Behind the deck of a hand-pushed camera cart runs a swivelling castor. This part carries the castor's stem.

Datum: the deck's top surface and rear edge, on the centreline.
- The deck is 15 mm thick. The last 85 mm before its rear edge is free for this part and may be drilled.
- Stem: 25 mm round, vertical, 179 mm behind the edge. It is 259 mm long and stands from 71 mm below the datum to 188 mm above.
- The stem must slide up by at least 51 mm to suit three ride heights, and be locked with a hand tool.
- The castor turns full circle under the part.
- Load: 0.5 kN upward from the floor, up to 38 mm behind the stem.
- Rain and mud. 150 a year.

The stem has to slide upward, so the arm climbs from the deck at 53° and grips it from 92 to 124 mm above the datum. That leaves 163 mm of bare stem below the clamp.

I profile it from 6061-T6 plate, 34 mm thick, as one flat outline. Four M8 threads in its foot take screws from below the deck. The floor's push tries to lift the foot about its front edge, and the rearmost screw sees about 1.2 kN.

The level part is 32 mm high. At its root the load makes about 0.5 kN × 156 mm = 78 N m. With the shallow side pockets the section modulus is 5,600 mm³, so the stress is 14 MPa, and the arm is stiff enough to keep the castor's stem upright. The end is bored 25.1 mm and slit behind the stem, and one M8 screw closes it.

CAD program (build123d, mm):

```python
"""Castor arm. Rises from the deck's rear edge and clamps the castor's stem.

Origin on the deck's top surface at its centre, 324 mm ahead of the rear edge; Y runs rearward, Z up."""

import math
from typing import NamedTuple
from build123d import *

SIDES = (1, -1)  # right and left, as seen from the front
X = Vector(1, 0, 0)
Z = Vector(0, 0, 1)
PITCH = {3: 0.5, 4: 0.7, 5: 0.8, 6: 1, 8: 1.25, 10: 1.5, 12: 1.75, 16: 1.5, 20: 1.5}  # M16 and M20 are fine threads
CLEAR = {5: 5.5, 6: 6.6, 8: 8.5}
LEAD = 0.5  # usual lead-in of a seat or thread
EDGE = 1  # chamfer on plates and arms
SLIT = 2  # saw cut of every clamp
FIT = 0.1  # a clamp's bore over the turned piece that it takes
STEM_D = 25
STEM_Y = 503
CASTOR_ARM_T, CASTOR_ARM_TOP, CASTOR_ARM_H, CASTOR_ARM_END, CASTOR_ARM_SLOPE = 34, 124, 32, 540, 53
CASTOR_ARM_TOE, CASTOR_ARM_HEEL, CASTOR_ARM_STEP = 243, 322, 22
CASTOR_ARM_SCREWS, STEM_SCREW_Y = (264, 280, 296, 312), 528
POCKET_W, POCKET_DEPTH = 18, 3


class Drilling(NamedTuple):
    """A hole from its mouth along its way. kind: drill, flat, ream, bore or tap; step: diameter and depth of a wider mouth."""

    kind: str
    at: Vector
    way: Vector
    d: float
    depth: float
    through: bool = True
    step: tuple = ()
    lead: float = LEAD

    @property
    def core(self):
        return self.d - 0.2 if self.kind == "ream" else math.ceil(round(self.d - PITCH[self.d], 2) * 10) / 10

    @property
    def core_depth(self):
        return self.depth if self.through else self.depth + (1 if self.kind == "ream" else 2 * PITCH[self.d])


def hole(kind, at, way, d, depth, **more):
    return Drilling(kind, Vector(at), way, d, depth, **more)


def clamp_hole(at, way, size, width):
    """Clear as far as the slit, tapped beyond it."""
    return hole("tap", at, way, size, width, step=(CLEAR[size], width / 2))


def outline(points, plane=Plane.XY, rounds=()):
    """A polygon; rounds: (corner's number, radius)."""
    with BuildSketch(plane) as sketch:
        Polygon(*points, align=None)
        for number, radius in rounds:
            fillet(sketch.vertices().sort_by_distance((*points[number], 0))[0], radius)
    return sketch.sketch


def block(xs, ys, zs, mode=Mode.ADD):
    with Locations((min(xs), min(ys), min(zs))):
        Box(*(abs(b - a) for a, b in (xs, ys, zs)), align=Align.MIN, mode=mode)


def sink(holes, far=0):
    """Cuts the holes, each with its lead-in; a blind thread or reamed hole runs on at its core size. far: the chamfer where a through hole comes out."""
    cutters = []
    for h in holes:
        stages = [*([h.step] if h.step else []), (h.d, h.depth)]
        if h.kind in ("tap", "ream") and not h.through:
            stages.append((h.core, h.core_depth))
        points, top = [(0, 0)] + [(stages[0][0] / 2 + h.lead, 0)] * bool(h.lead), h.lead
        for d, depth in stages:
            points, top = points + [(d / 2, top), (d / 2, depth)], depth
        if far and h.through:
            points[-1:] = [(h.d / 2, top - far), (h.d / 2 + far, top)]
        cutters.append(Plane(h.at, z_dir=h.way) * Solid.revolve(outline([*points, (0, top)], Plane.XZ).face(), 360, Axis.Z))
    add(cutters, mode=Mode.SUBTRACT)


def outermost(part, axis):
    levels = part.faces().filter_by(axis).group_by(axis)
    return levels[0] + levels[-1]


def rims(part, axis):
    """The outer edges of the two outermost faces along an axis."""
    return [edge for face in outermost(part, axis) for edge in face.outer_wire().edges()]


def castor_arm_holes():
    return [hole("bore", (0, STEM_Y, CASTOR_ARM_TOP), -Z, STEM_D + FIT, CASTOR_ARM_H),
            clamp_hole((CASTOR_ARM_T / 2, STEM_SCREW_Y, CASTOR_ARM_TOP - CASTOR_ARM_H / 2), -X, 8, CASTOR_ARM_T),
            *(hole("tap", (0, y, 0), Z, 8, 16.5, through=False) for y in CASTOR_ARM_SCREWS)]


run, under = 1 / math.tan(math.radians(CASTOR_ARM_SLOPE)), CASTOR_ARM_TOP - CASTOR_ARM_H
points = [(CASTOR_ARM_TOE + 4 * run, 0), (CASTOR_ARM_HEEL, 0), (CASTOR_ARM_HEEL, CASTOR_ARM_STEP), (CASTOR_ARM_HEEL + (under - CASTOR_ARM_STEP) * run, under),
          (CASTOR_ARM_END, under), (CASTOR_ARM_END, CASTOR_ARM_TOP), (CASTOR_ARM_TOE + CASTOR_ARM_TOP * run, CASTOR_ARM_TOP), (CASTOR_ARM_TOE + 4 * run, 4)]
with BuildPart() as part:
    extrude(outline(points, Plane.YZ, [(2, 10), (3, 20), (6, 45)]), CASTOR_ARM_T / 2, both=True)
    chamfer(rims(part, Axis.X), EDGE)
    with BuildSketch(*(Plane.YZ.offset(s * CASTOR_ARM_T / 2) for s in SIDES)):
        with Locations((447, under + CASTOR_ARM_H / 2)):
            SlotOverall(126, POCKET_W)
        with Locations((322, 58)):
            SlotOverall(88, POCKET_W, rotation=CASTOR_ARM_SLOPE)
    extrude(amount=POCKET_DEPTH, both=True, mode=Mode.SUBTRACT)
    block((-SLIT / 2, SLIT / 2), (STEM_Y, CASTOR_ARM_END), (under, CASTOR_ARM_TOP), Mode.SUBTRACT)
    sink(castor_arm_holes())

result = part.part
```
